Air at 0.15 to 0.9 MPa must stay inside a small cylinder while its polished, chromed 9.97 mm rod slides at up to 800 mm/s, and dust and oil mist must stay out. The seal sits in an aluminium nose. From the nose's outer face there is a mouth 12 mm across and 1 mm deep, then a groove 15 mm across from 1 to 5.15 mm, then a land bored 10.6 mm on the pressure side. It has to be folded in through the mouth. The yearly quantity is 40,000.

One nitrile pressing does both jobs: a U-shaped seal facing the pressure and a wiper facing out. Nitrile stands the oil and folds through the 12 mm mouth.

The lips measure 9.4 and 15.6 mm free, so they press about 0.29 mm onto the rod and 0.3 mm onto the groove. That seals at low pressure. At higher pressure, air in the 1.7 mm deep cup spreads them harder. They are 0.85 mm thick at the tip.

The heel clears the rod by about 0.17 mm, so only the lips and the wiper rub. The seal body is 3.8 mm long in a 4.15 mm groove, which leaves it free to swell. The wiper closes to 9.7 mm and is 0.9 mm long, so it stays just inside the nose. The mould parts at the end face of the lips, and the seal is stripped off its core pin.

The part in build123d (millimetres):

```python
"""Rod seal. Z runs outward from the end of the lips, which lies 4.8 mm inside the nose's outer face."""

from build123d import *

EDGE = 0.3  # straight length at the tips of both lips
BUSH_BORE = 10
SEAL_GROOVE_D = 15
MOUTH_D = 12
ROD_SEAL_L, WIPER_L = 3.8, 0.9
LIP_SQUEEZE, LIP_T, HEEL_PLAY = 0.3, 0.85, 0.15
CUP_DEPTH, CUP_FLOOR_W = 1.7, 0.6


def half_section(*corners):
    """A sketch in the XZ plane through corners given as (diameter, z)."""
    with BuildSketch(Plane.XZ) as section:
        with BuildLine():
            Polyline([(d / 2, z) for d, z in corners], close=True)
        make_face()
    return section.sketch


inner_lip, outer_lip = BUSH_BORE - 2 * LIP_SQUEEZE, SEAL_GROOVE_D + 2 * LIP_SQUEEZE
inner_heel, outer_heel = BUSH_BORE + 2 * HEEL_PLAY, SEAL_GROOVE_D - HEEL_PLAY
middle = (BUSH_BORE + SEAL_GROOVE_D) / 2
wiper = BUSH_BORE - LIP_SQUEEZE
with BuildPart() as seal:
    revolve(half_section((inner_lip, 0), (outer_lip, 0), (outer_lip, EDGE), (outer_heel, CUP_DEPTH + EDGE),
                         (outer_heel, ROD_SEAL_L), (inner_heel, ROD_SEAL_L), (inner_heel, CUP_DEPTH + EDGE), (inner_lip, EDGE)), Axis.Z)
    # The cup that lets the air spread both lips
    revolve(half_section((inner_lip + 2 * LIP_T, 0), (outer_lip - 2 * LIP_T, 0),
                         (middle + CUP_FLOOR_W, CUP_DEPTH), (middle - CUP_FLOOR_W, CUP_DEPTH)), Axis.Z, mode=Mode.SUBTRACT)
    # The wiper, facing outward
    revolve(half_section((inner_heel, ROD_SEAL_L), (MOUTH_D - HEEL_PLAY, ROD_SEAL_L),
                         (wiper + 2 * LIP_T, ROD_SEAL_L + WIPER_L), (wiper, ROD_SEAL_L + WIPER_L)), Axis.Z)

result = seal.part
```
